We need the fixed left half of a drone's horizontal tail, 400 a year. Together with the elevator behind it, it should offer about 4 dm² and carry 10 N at full deflection.

Positions in mm: x aft from the nose, y out from the centreline, z from the tail's mid-plane.

- Root: butts against a nylon rib at y 64. The rib's section starts at x 1049, is 20 thick, and would run to x 1242 with the elevator.
- Two carbon tubes, 6 diameter, on the mid-plane: at x 1090, ending at y 110, and at x 1180, ending at y 270. They are glued in.
- Elevator: hinge line along x 1214, turning 28 degrees up and 20 down on a 4 mm tube.
- That tube turns in eyes at y 72, 152 and 285. Each eye is 6.6 across and 5 wide, on a 2.5 shank that reaches 14 ahead of the line and is glued into your part.

Keep the tip inside y 380.

The tubes take the bending, so the body only has to hold an aerofoil's shape at low weight. Moulded foam does that, parted along the chord.

From the rib the panel tapers to y 280, where it is 15 mm thick and its leading edge is at x 1105. A rounded tip ends at y 334. With the elevator that makes about 4.2 dm².

Each tube lies in a 6.2 mm groove with a round bottom, open below so that the mould can draw and glue can be added. The grooves run 1 mm past the tubes' ends. At the long tube's end nearly 4 mm of foam remains above it.

The rear face stands 2.3 mm ahead of the hinge line. Notches 6 mm wide give each eye 0.5 mm all round. The 2.6 mm holes for the shanks are drilled in a jig, since three eyes out of line would bind the tube.

CAD program (CadQuery, mm):

```python
"""Tailplane left. It is drawn at positive y and mirrored at the end, so the finished part lies at negative y."""

from math import cos, pi, sqrt
import cadquery as cq

PLAY = 0.2  # round whatever is glued into a moulding
EDGE = 3.2
TAIL_PANEL = [(30, 1040, 1241, 20), (280, 1105, 1248, 14)]
TAIL_TIP = [(298, 1112, 1249, 13), (312, 1123, 1249, 12), (323, 1141, 1250, 10), (330, 1165, 1250, 8), (334, 1195, 1250, 6)]
TAIL_RIB_Y = (46, 64)
TAIL_TUBES, TAIL_TUBE_D = [(1090, 110), (1180, 270)], 6  # (x, half length)
ELEVATOR_X = 1214
HINGE_Y = (72, 152, 285)
EYE_D, EYE_W, EYE_PLAY = 6.6, 5, 0.5
HINGE_GAP = 2.3
HINGE_L = 14
HINGE_HOLE = 2.6


def between(rows, x):
    """The row at x, on curves that pass through the given rows and never overshoot them."""
    rates = [[(v - u) / (b[0] - a[0]) for u, v in zip(a, b)] for a, b in zip(rows, rows[1:])]
    slopes = [rates[0], *([2 * p * q / (p + q) if p * q > 0 else 0 for p, q in zip(a, b)] for a, b in zip(rates, rates[1:])), rates[-1]]
    k = min(max(sum(row[0] <= x for row in rows) - 1, 0), len(rows) - 2)
    h = rows[k + 1][0] - rows[k][0]
    t = (x - rows[k][0]) / h
    return [(1 + 2 * t) * (1 - t) ** 2 * a + t * (1 - t) ** 2 * h * p + t * t * (3 - 2 * t) * b + t * t * (t - 1) * h * q
            for a, b, p, q in zip(rows[k], rows[k + 1], slopes[k], slopes[k + 1])]


def doubled(rows):
    """The rows, with one more half way between each two."""
    numbered = [(k, *row) for k, row in enumerate(rows)]
    return [between(numbered, k / 2)[1:] for k in range(2 * len(rows) - 1)]


def surface(f, thick):
    """Height of an aerofoil's skin at the fraction f of its chord (NACA four-digit, with a blunt trailing edge)."""
    return 5 * thick * (0.2969 * sqrt(f) - 0.126 * f - 0.3516 * f**2 + 0.2843 * f**3 - 0.1036 * f**4) + f * EDGE / 2


def aerofoil(y, lead, trail, thick):
    """A section across y."""
    points = []
    for k in range(-12, 13):
        f = 1 - cos(k * pi / 24)
        half = surface(f, thick)
        points.append(cq.Vector(lead + f * (trail - lead), y, half if k < 0 else -half))
    skin = cq.Edge.makeSpline(points, parameters=list(range(25)))
    return cq.Wire.assembleEdges([skin, cq.Edge.makeLine(points[-1], points[0])])


def panel_and_tip(root, end, tip):
    """A straight panel between two sections, and a tip that flows on from the second."""
    lofts = cq.Solid.makeLoft([root, end], True), cq.Solid.makeLoft([end, *tip])
    sides = [face for body in lofts for face in body.Faces() if len(face.Edges()) > 2]
    ends = [cq.Face.makeFromWires(root), cq.Face.makeFromWires(tip[-1])]
    return cq.Solid.makeSolid(cq.Shell.makeShell([*sides, *ends])).fix()


def block(x0, x1, y0, y1, z0, z1):
    return cq.Workplane(origin=(x0, y0, z0)).box(x1 - x0, y1 - y0, z1 - z0, centered=False)


def groove(x, d, y0, y1):
    """A round-bottomed groove along y, open toward -z."""
    return cq.Workplane("XZ", origin=(x, y0, 0)).center(0, -10).slot2D(20 + d, d, 90).extrude(y0 - y1)


tail_body = panel_and_tip(*[aerofoil(*row) for row in TAIL_PANEL],
                          [aerofoil(*row) for row in doubled([TAIL_PANEL[1], *TAIL_TIP])[1:]])

elevator = block(ELEVATOR_X - HINGE_GAP, ELEVATOR_X + 70, 0, TAIL_TIP[-1][0] + 5, -20, 20)
root_rib = block(1030, ELEVATOR_X + 5, 20, TAIL_RIB_Y[1], -15, 15)

# About the elevator's hinge line: room for the eyes
eye_notches = (
    cq.Workplane(origin=(ELEVATOR_X, 0, 0))
    .pushPoints([(0, y) for y in HINGE_Y])
    .box(EYE_D + 2 * EYE_PLAY, EYE_W + 2 * EYE_PLAY, 30)
)

# Drilled for the hinges' shanks
hinge_holes = (
    cq.Workplane("YZ", origin=(ELEVATOR_X - HINGE_GAP + 1, 0, 0))
    .pushPoints([(y, 0) for y in HINGE_Y])
    .circle(HINGE_HOLE / 2)
    .extrude(-(HINGE_L + 0.5 - HINGE_GAP + 1))
)

tailplane = cq.Workplane(obj=tail_body).cut(elevator).cut(root_rib).cut(eye_notches)
for x, half in TAIL_TUBES:
    tailplane = tailplane.cut(groove(x, TAIL_TUBE_D + PLAY, TAIL_RIB_Y[0], half + 1))

result = tailplane.cut(hinge_holes).mirror("XZ")
```
